We need the piece that closes the cut end of a plastic fibre channel, 5,000 a year. Datum: middle of the floor's underside, at the cut end. The channel is 240 mm wide outside, bottom corners radius 16. Rail faces lie 132.8 mm to each side, centred 77 up, and 12.8 down, centred 85 to each side. Each rail's opening is 7.5 wide between lips 2 thick. An M6 screw stands square out of each and can slide along it; its head, 14 long, lies behind the lips. A nut with a 15 mm face clamps your piece onto the lips with 300 N. The piece goes on along the channel, past all four screws, and covers 90 mm of height. Cords push with 50 N. Indoors, 0 to 50 °C, UL 94 V-0, yellow throughout; no moving cores in the tool.

The screws stand across the direction in which the cap moves, so holes are out. I give a flat plate four ears, each with a fork whose slot opens toward the channel. The slots are 7.5 mm wide at the mouth and 7 mm at the closed end, 0.5 mm a side round the shank.

High-impact PVC, moulded in yellow, suits the flame rating and the volume. Plate and forks are 2.4 and 2.2 mm thick, for even cooling. All features rise from the inner face with draft, so two mould plates are enough.

A 4 mm lip runs round the channel with 0.6 mm of play and stops where the rails pass. Root radii of 0.2 mm let the cut end seat.

A 1.5 mm gusset stiffens each fork and enters the rail's opening. With the shank home, 10.5 mm from the plate, the screw's head reaches to 3.5 mm. The gusset is about 2.7 mm high there, so it clears. The plain plate will bow under 50 N, and that needs a test.

The part in CadQuery (millimetres):

```python
"""End cap. The inner face lies on z = 0; lip and forks rise from it.

Y points up. The brief's datum, the middle of the floor's underside, is at (0, 15, 0).
"""

import math

import cadquery as cq

WIDTH, HEIGHT, DEPTH = 270, 115.8, 24.9
WALL = 2.4
TOP_R, BOTTOM_R, BLEND_R, EDGE_R = 2, 18, 3, 0.6
EAR_W, EAR_L, EAR_R = 20, 13, 0.8  # all four ears stand out alike, as all four rails do
SIDE_EAR_DOWN = 24.5  # from the top edge to the middle of a side ear
FORK_T, FORK_RISE = 2.2, 0.8  # the side forks stand a little higher than their ears
LOWER_PITCH = 170  # between the floor rails
PRONG_R, MOUTH_R = 2, 0.5
SLOT_W, SLOT_DEPTH, SLOT_R = 7.5, 15, 3.4  # passes an M6 shank
LIP_T, LIP_H, LIP_END_R = 1.4, 4, 1  # goes round the channel's wall
GUSSET_T, GUSSET_L = 1.5, 11
GUSSET_H, GUSSET_R = 3, 5  # low, to clear the head of a screw that is home in its slot, and swept up into the fork
SEAT_R = 0.2  # roots of lip and forks, where the channel's cut end seats
DRAFT, LEAST_DRAFT, ROOT_R = 1, 0.5, 0.6
PLATE_W = WIDTH - 2 * EAR_L
SIDE_EAR_UP = HEIGHT - SIDE_EAR_DOWN
SIDE_FORK_UP = SIDE_EAR_UP + FORK_RISE
FORK_L = DEPTH - WALL


def trapezoid(plane, width, height, draft, origin=(0, 0, 0)):
    """A trapezoid that stands on the middle of its base; width is that of its wider end."""
    slant = height * math.tan(math.radians(draft))
    base = width / 2 + min(slant, 0)
    top = base - slant
    return (
        cq.Workplane(plane, origin=origin)
        .polyline([(-base, 0), (base, 0), (top, height), (-top, height)])
        .close()
    )


def fork():
    """A fork with its gusset: the outer face stands on the X axis, the prongs point along Z."""
    knee, slot_end = (FORK_T - SEAT_R, GUSSET_H), FORK_L - SLOT_DEPTH
    slot = (
        trapezoid("XZ", SLOT_W, SLOT_DEPTH, -DRAFT, origin=(0, 0, slot_end))
        .extrude(2 * FORK_T, both=True)
        .edges("|Y and <Z")
        .fillet(SLOT_R)
    )
    mouth = cq.selectors.BoxSelector((-EAR_W / 4, -1, FORK_L - 0.1), (EAR_W / 4, FORK_T + 1, FORK_L + 0.1))
    tab = (
        trapezoid("XZ", EAR_W, FORK_L, DRAFT)
        .extrude(-FORK_T)
        .edges("|Y and >Z")
        .fillet(PRONG_R)
        .cut(slot)
        .edges("|Y")
        .edges(mouth)
        .fillet(MOUTH_R)
    )
    thickness = trapezoid("YZ", FORK_T, FORK_L, LEAST_DRAFT, origin=(0, FORK_T / 2, 0)).extrude(EAR_W, both=True)
    tab = tab.intersect(thickness)

    web = (
        cq.Workplane("YZ")
        .polyline([(FORK_T / 2, 0), (FORK_T + GUSSET_L, 0), knee, (knee[0], slot_end), (FORK_T / 2, slot_end)])
        .close()
        .extrude(GUSSET_T, both=True)
        .edges(cq.selectors.NearestToPointSelector((0, *knee)))
        .fillet(GUSSET_R)
    )
    gusset = web.intersect(trapezoid("XZ", GUSSET_T, slot_end, LEAST_DRAFT).extrude(-FORK_T - GUSSET_L))
    return tab.union(gusset)


def roots(cap, nearest, farthest):
    """The long inside corners on the cap's inner face, by their distance from its rim."""

    def from_rim(edge):
        return rim.distance(cq.Vertex.makeVertex(*edge.positionAt(0.5).toTuple()))

    return cap.edges().filter(
        lambda edge: abs(edge.Center().z) < 0.01
        and edge.Length() > 2 * WALL
        and nearest < from_rim(edge) < farthest
    )


side, tip = PLATE_W / 2, WIDTH / 2
inner, outer = (LOWER_PITCH - EAR_W) / 2, (LOWER_PITCH + EAR_W) / 2
low, high = SIDE_EAR_UP - EAR_W / 2, SIDE_EAR_UP + EAR_W / 2
corners = {(inner, EAR_L): BLEND_R, (inner, 0): EAR_R, (outer, 0): EAR_R, (outer, EAR_L): BLEND_R,
           (side, EAR_L): BOTTOM_R, (side, low): BLEND_R, (tip, low): EAR_R, (tip, high): EAR_R, (side, high): BLEND_R,
           (side, HEIGHT): TOP_R}  # half of the outline, each corner with its radius

# Plate with four ears
right = [(x, y, 0) for x, y in corners]
left = [(-x, y, 0) for x, y in reversed(list(corners))]
points = [cq.Vector(*point) for point in right + left]
outline = cq.Sketch().face(cq.Wire.makePolygon(points, close=True))
for (x, y), radius in corners.items():
    for s in (-1, 1):
        corner = cq.selectors.NearestToPointSelector((s * x, y, 0))
        outline = outline.reset().vertices(corner).fillet(radius)
outline = outline.reset()
cap = cq.Workplane("XY").placeSketch(outline).extrude(-WALL, taper=DRAFT)
rim = cap.faces(">Z").wires().val()
cap = cap.faces("<Z").edges().fillet(EDGE_R)

# Lip in three lengths, open where the rails pass
middle_lip = (
    cq.Workplane("XY", origin=(0, EAR_L + LIP_T / 2, 0))
    .rect(2 * (inner - BLEND_R), LIP_T)
    .extrude(LIP_H, taper=DRAFT)
)
side_lip = (
    cq.Workplane("XY")
    .moveTo(outer + BLEND_R, EAR_L)
    .lineTo(side - BOTTOM_R, EAR_L)
    .tangentArcPoint((side, EAR_L + BOTTOM_R), relative=False)
    .lineTo(side, low - BLEND_R)
    .lineTo(side - LIP_T, low - BLEND_R)
    .lineTo(side - LIP_T, EAR_L + BOTTOM_R)
    .tangentArcPoint((side - BOTTOM_R, EAR_L + LIP_T), relative=False)
    .lineTo(outer + BLEND_R, EAR_L + LIP_T)
    .close()
    .extrude(LIP_H, taper=DRAFT)
)
cap = cap.union(middle_lip).union(side_lip).union(side_lip.mirror("YZ"))
cap = cap.faces(">Z").edges().filter(lambda edge: edge.Length() < LIP_T).fillet(LIP_END_R)

# Two lower forks and two side forks
for s in (-1, 1):
    cap = cap.union(fork().translate((s * LOWER_PITCH / 2, 0, 0)))
    cap = cap.union(fork().rotate((0, 0, 0), (0, 0, 1), s * 90).translate((s * tip, SIDE_FORK_UP, 0)))

# Rounded roots: first the gussets, then lip and forks
cap = roots(cap, 1.5 * FORK_T, GUSSET_L).fillet(ROOT_R)
cap = roots(cap, LIP_T / 2, 1.5 * FORK_T).fillet(SEAT_R)

result = cap
```
